- Edge of a stainless deck tray on a robot cart, at one of its two ends. It keeps spilled liquid on the deck: 50 litres on 2.07 m², with the cart standing.
- Datum: the middle of the tray; x across, y toward this end.
- The tray floor's edge runs from (595, 778) to (83, 938), straight across to (−83, 938), and back to (−595, 778). The rim stands on the floor, flush with that edge.
- At both ends it meets the straight side rims, which are 5 mm thick.
- A 15 mm thick upright plate is welded to its inside at x 0.
- Hands rest on it and wipe along it. It is washed with food-plant cleaners.
- 600 a year.

Fifty litres on 2.07 m² stand 24 mm deep, so a 40 mm rim leaves 16 mm for a floor that isn't level.

The material is 304 stainless, for the cleaners. At 5 mm it matches the side rims, so the corner welds join equal edges, and the strip is stiff enough to lean on.

The outline has two corners within the end. Three separate strips would put two upright welds in the wet area, so it is one laser-cut strip, about 1.24 m long, bent twice on the brake. The outside radius of 10 mm gives an inside radius of one thickness, which 304 bends without cracking and a cloth can reach.

The flat between the bends is 163 mm wide and gives the upright plate a square face to be welded to. The top edges are broken by 0.5 mm where hands touch them. The lower edge stays sharp for its weld. After welding the rim is passivated with the tray.

CAD program (CadQuery, mm):

```python
"""End rim. Here y points away from this end, so the rim lies at negative y; z = 0 is the top of the tray floor."""

import math

import cadquery as cq

HALF_WIDTH = 595
TRAY_T = 5
TRAY_CORNER, TRAY_NOSE, TRAY_NOSE_HALF = 778, 938, 83
RIM_H = 40
EDGE_BREAK = 0.5  # at 45 degrees, on those cut edges of the large plates that a hand meets


def mirrored(points):
    """The right half of an outline, and its left half."""
    return [*points, *[(-x, y) for x, y in reversed(points) if x]]


TRAY_END = mirrored([(HALF_WIDTH, -TRAY_CORNER), (TRAY_NOSE_HALF, -TRAY_NOSE)])


def end_rim_blank():
    bend = math.atan2(TRAY_NOSE - TRAY_CORNER, HALF_WIDTH - TRAY_NOSE_HALF)
    inner = mirrored([
        (HALF_WIDTH - TRAY_T * math.sin(bend), -TRAY_CORNER + TRAY_T * math.cos(bend)),
        (TRAY_NOSE_HALF - TRAY_T * math.tan(bend / 2), -TRAY_NOSE + TRAY_T),
    ])
    return (
        cq.Workplane("XY")
        .polyline(TRAY_END + inner[::-1])
        .close()
        .extrude(RIM_H)
        .edges("|Z").edges(">>Y[1]").fillet(TRAY_T)  # inside of the bends
        .edges("|Z").edges("<Y").fillet(2 * TRAY_T)  # outside of the bends
    )


blank = end_rim_blank()

result = (
    blank.faces(">Z")
    .edges()
    .filter(lambda edge: edge.Length() > 2 * TRAY_T)
    .chamfer(EDGE_BREAK)
)
```
